We need the piece that holds four terminals against the back of a socket's floor. Take the floor's rear face as z 0, rearward positive, y up.

The terminals are brass cylinders 28.5 mm long on a 12.5 mm radius: 10 mm in diameter at left, top and right, 12 mm at the bottom. Each must float 0.2 mm. Two M4 screws with 8 mm heads point outward from each and must be reachable from the side. Conductors enter 4.5 mm bores from behind.

Four 3.5 × 16 thread-forming screws come from the front. Two, at (±12.5, 12.5), have heads 2.5 mm ahead of z 0. Two, at (±12.5, −12.5), have heads 12 mm ahead and pass 7.2 mm floor holes; there you must stay behind a face 9 mm ahead.

Plugging pushes back with 150 N. A cable clamp hooks on at 45 and 225 degrees, anticlockwise from the right as seen from the front, with legs 7 mm wide, inner faces 22.75 mm from the axis, and pulls 100 N. The surrounding bore is 46.8 mm up to z 11, then 51 mm. A cross of ribs stands on the floor's rear face, centred on the axis along both diagonals: each 25 mm long, 1.4 mm thick and 2.5 mm high. 400 V; 100,000 a year.

Thrust, cable pull and lasting screw load all meet here, so the material is glass-filled, flame-retardant polyamide 6. It is injection moulded, with everything standing on one 2.4 mm plate so that it draws straight.

The plate lies 28.7 mm behind the floor, which gives the terminals their 0.2 mm of end float. The pockets are 0.4 mm larger in diameter than the terminals and chamfered at the mouth. Each opens outward through an 8.4 mm channel, which gives the screwdriver access and stops the terminal turning. The channel's walls are barriers between poles. Funnels in the plate narrow from 7.5 to 5.5 mm to guide the conductors.

Two bosses seat on the floor. The other two pass through it and stop 0.3 mm short of the face ahead, so their screws can clamp. All have 2.9 mm pilots and are hollowed from behind to avoid thick plastic. A square of 2 mm webs ties bosses and pockets together. Two edge notches, 7.3 mm wide, take the clamp's legs.

The model, in CadQuery:

```python
"""Carrier. Here z runs forward and the floor's rear face is at z = -51; x is to the right as seen from the front."""

from math import radians, tan
import cadquery as cq

DRAFT = 0.5
SLOPE = tan(radians(DRAFT))
PLAY = 0.3  # between mouldings
PITCH_R, PHASE_PIN, EARTH_PIN = 12.5, 6, 8
POLES = {0: PHASE_PIN, 90: PHASE_PIN, 180: PHASE_PIN, 270: EARTH_PIN}
FIXINGS = [(-PITCH_R, -PITCH_R), (PITCH_R, -PITCH_R)]
FLOOR_FIXINGS = [(x, -y) for x, y in FIXINGS]  # screw heads rest on the floor
BOSS_Z = -42
PILOT_R = 1.45
BOSS_R = 3.7
SHOULDER_Z = -51
TERMINAL_T = 2
TERMINAL_L = 28.5
FLOAT = 0.2
WIRE_BORE = 4.5
PLATE_Z, PLATE_T, PLATE_R, NOTCH_R = SHOULDER_Z - TERMINAL_L - FLOAT, 2.4, 25, 22.7
CLAMP_TURN = 45
LEG_W = 7


def turned(*points):
    """A solid of revolution about z through (r, z)."""
    return cq.Workplane("XZ").polyline(points).close().revolve(360, (0, 0, 0), (0, 1, 0))


def post(r, z0, z1, lean=-SLOPE):
    """A drafted round of radius r at z0."""
    return turned((0, z0), (r, z0), (r + lean * abs(z1 - z0), z1), (0, z1))


def pole(body, angle):
    return body.translate((PITCH_R, 0, 0)).rotate((0, 0, 0), (0, 0, 1), angle)


height, wall, channel = SHOULDER_Z - PLATE_Z, 1.9, 8.4
floor = cq.Workplane("XY", origin=(0, 0, PLATE_Z))


def web_block(grow, lean):
    side = 2 * PITCH_R + grow
    return floor.rect(side, side).extrude(height, taper=lean * DRAFT)


def barrier(reach, width, lean):
    return floor.center(reach / 2, 0).rect(reach, width).extrude(height, taper=lean * DRAFT)


carrier = post(PLATE_R, PLATE_Z, PLATE_Z - PLATE_T)

# A square of webs ties the pockets to the four bosses
carrier = carrier.union(web_block(2, 1)).cut(web_block(-2, -1))

# A pocket for each terminal, open outward between barriers that key its screws
for angle, pin in POLES.items():
    pocket = pin / 2 + TERMINAL_T + FLOAT
    carrier = (
        carrier
        .union(pole(post(pocket + wall, PLATE_Z, SHOULDER_Z, -1.5 * SLOPE), angle))
        .union(pole(barrier(9.9, channel + 2 * wall, 1.5), angle))
        .cut(pole(post(pocket, PLATE_Z, SHOULDER_Z, 1.5 * SLOPE), angle))
        .cut(pole(barrier(12, channel, -1.5), angle))
        .cut(pole(post(pocket, SHOULDER_Z - 2, SHOULDER_Z, 0.7 / 2), angle))
        .cut(pole(post(WIRE_BORE / 2 + 1.5, PLATE_Z - PLATE_T, PLATE_Z, -1 / PLATE_T), angle))
    )

# Two bosses seat on the floor; two pass it and end short of the face ahead, so that their screws always clamp
for places, top in ((FLOOR_FIXINGS, SHOULDER_Z), (FIXINGS, BOSS_Z - PLAY)):
    tip = BOSS_R - (top - PLATE_Z) * SLOPE
    boss = turned((0, PLATE_Z), (BOSS_R, PLATE_Z), (tip, top - 1), (tip - 0.6, top), (0, top))
    pilot = post(PILOT_R, top, top - 14.5)
    clearance = post(2.1, PLATE_Z - PLATE_T, top - 16.5)
    for x, y in places:
        carrier = (
            carrier
            .union(boss.translate((x, y, 0)))
            .cut(pilot.translate((x, y, 0)))
            .cut(clearance.translate((x, y, 0)))
        )

# Notches for the cable clamp's legs
notches = (
    cq.Workplane("XY", origin=(0, 0, PLATE_Z))
    .polarArray(NOTCH_R, CLAMP_TURN, 360, 2)
    .rect(5, LEG_W + PLAY, centered=(False, True))
    .extrude(-PLATE_T)
)
carrier = carrier.cut(notches)

result = carrier
```
